Our camera drone needs a lid over its electronics. Datum: centre of the airframe's rim, z up from the rim's face, in mm.

- The rim is round, 292 across, with an opening of 260. Eight M3 inserts sit on a radius of 140, at 42°, 76°, 104° and 138° from the x axis, and mirrored on the other side of that axis.
- Foam tape, 1.4 thick when pressed, seals just inside the inserts. It lies in a groove of that depth, so the part rests on the rim's face.
- At both ends of the x axis a curved wall with a camera closes the body. Its outer face has a radius of 122 about a point 214 from the centre. The part ends there and rests on tape along the wall's top.
- Electronics and cables reach z = 21. A satellite receiver among them must see the sky.
- In its dock, the drone has free height up to z = 80 over its middle.

Sun, rain and downwash, -20 to +50 °C. Every gram counts. 100 a year.

A shallow shell in modest numbers suits vacuum forming: one raised tool, and sheet a little thicker than the shell, because it thins as it stretches. ASA stands the sun and lets satellite signals through, and white keeps the electronics cooler.

The shell is a dome 64 mm high, which leaves room over the cables and 16 mm below the dock's limit. A sphere needs no ribs to be stiff at 1.9 mm, and rain runs off it. At its foot it blends through a 14 mm radius into a flat rim about 13 mm wide, where the eight screws and the tape press evenly. Two low ridges run along the crown, and four flutes lie above the screws nearest the y axis.

After forming, a router trims the outer edge and cuts both ends to the 122 mm radius, so they end flush with the camera walls. The 3.4 mm screw holes are drilled in a jig, because formed sheet shrinks too unevenly to place them in the tool.

CAD program (CadQuery, mm):

```python
"""Canopy. Here z counts from the ground under the drone, so the rim's face lies at z = 186."""

import math
import cadquery as cq


def sin(degrees):
    return math.sin(math.radians(degrees))


def cos(degrees):
    return math.cos(math.radians(degrees))


CLEAR = {3: 3.4, 4: 4.5, 5: 5.5, 6: 6.6, 10: 11}
RIM_Z = 186
RIM_R = 146
SCALLOP_X, SCALLOP_R = 92, 122
DOME_R, DOME_H, DOME_T, DOME_BLEND = 134, 64, 1.9, 14
RIDGE_X, RIDGE_H, RIDGE_R, RIDGE_BOW = 47, 2.5, 12, 128  # two ridges along the canopy, which fade toward the rim
FLUTES, FLUTE_R, FLUTE_AT, FLUTE_SLOPE = (76, 104, 256, 284), 6, 128, 58  # above the four rim screws nearest the y axis
CANOPY_SCREWS = [(140 * cos(a), s * 140 * sin(a)) for s in (1, -1) for a in (42, 76, 104, 138)]

DOME_SPHERE = (DOME_R ** 2 + DOME_H ** 2) / 2 / DOME_H - 12


def dome(inset, foot=RIM_Z):
    """The canopy's outside as a solid, or its inside: a spherical cap that blends into a flat rim."""
    rim, top, sphere = RIM_Z + DOME_T, RIM_Z + DOME_H, DOME_SPHERE
    centre = top - sphere
    blend = math.sqrt((sphere + DOME_BLEND) ** 2 - (rim + DOME_BLEND - centre) ** 2)
    share = (sphere - inset) / (sphere + DOME_BLEND)
    meet = (blend * share, centre + (rim + DOME_BLEND - centre) * share)
    half = math.degrees(math.atan2(blend, rim + DOME_BLEND - centre)) / 2
    cap_r, blend_r = sphere - inset, DOME_BLEND + inset
    return (
        cq.Workplane("XZ")
        .moveTo(0, top - inset)
        .threePointArc((cap_r * sin(half), centre + cap_r * cos(half)), meet)
        .threePointArc((blend - blend_r * sin(half), rim + DOME_BLEND - blend_r * cos(half)), (blend, rim - inset))
        .lineTo(RIM_R + inset, rim - inset)
        .lineTo(RIM_R + inset, foot)
        .lineTo(0, foot)
        .close()
        .revolve(360, (0, 0), (0, 1))
    )


def ridged_dome(inset, foot=RIM_Z):
    """The dome with its two ridges and the flutes above its rim."""
    crown = RIM_Z + DOME_H - DOME_SPHERE + math.sqrt((DOME_SPHERE + RIDGE_H - RIDGE_R) ** 2 - RIDGE_X ** 2)
    bow, r = crown - RIDGE_BOW, FLUTE_R + inset
    ridge = (
        cq.Workplane(cq.Plane(origin=(0, 0, crown), xDir=(0, 0, -1), normal=(0, -1, 0)))
        .circle(RIDGE_R - inset)
        .revolve(90, (RIDGE_BOW, 0), (RIDGE_BOW, 1))
        .rotate((0, 0, bow), (1, 0, bow), -45)
    )
    flute = (
        cq.Workplane("XZ")
        .moveTo(0, -r)
        .lineTo(0.5, -r)
        .threePointArc((0.5 + (r - 0.5) * sin(45), -0.5 - (r - 0.5) * cos(45)), (r, -0.5))
        .lineTo(r, 40)
        .lineTo(0, 40)
        .close()
        .revolve(360, (0, 0), (0, 1))
        .rotate((0, 0, 0), (0, 1, 0), FLUTE_SLOPE - 90)
        .translate((FLUTE_AT, 0, RIM_Z + DOME_T + FLUTE_R + 1))
    )
    cap = dome(inset, foot)
    for way in (1, -1):
        cap = cap.union(ridge.translate((way * RIDGE_X, 0, 0)))
    for angle in FLUTES:
        cap = cap.cut(flute.rotate((0, 0, 0), (0, 0, 1), angle))
    return cap


SCALLOPS = [(way * (SCALLOP_X + SCALLOP_R), 0) for way in (1, -1)]

rim_plane = cq.Workplane("XY", origin=(0, 0, RIM_Z))
scallops = rim_plane.pushPoints(SCALLOPS).circle(SCALLOP_R).extrude(DOME_H)
screws = rim_plane.pushPoints(CANOPY_SCREWS).circle(CLEAR[3] / 2).extrude(8)

canopy = (
    ridged_dome(0)
    .cut(ridged_dome(DOME_T, RIM_Z - 5))
    .cut(scallops)
    .cut(screws)
)

result = canopy
```
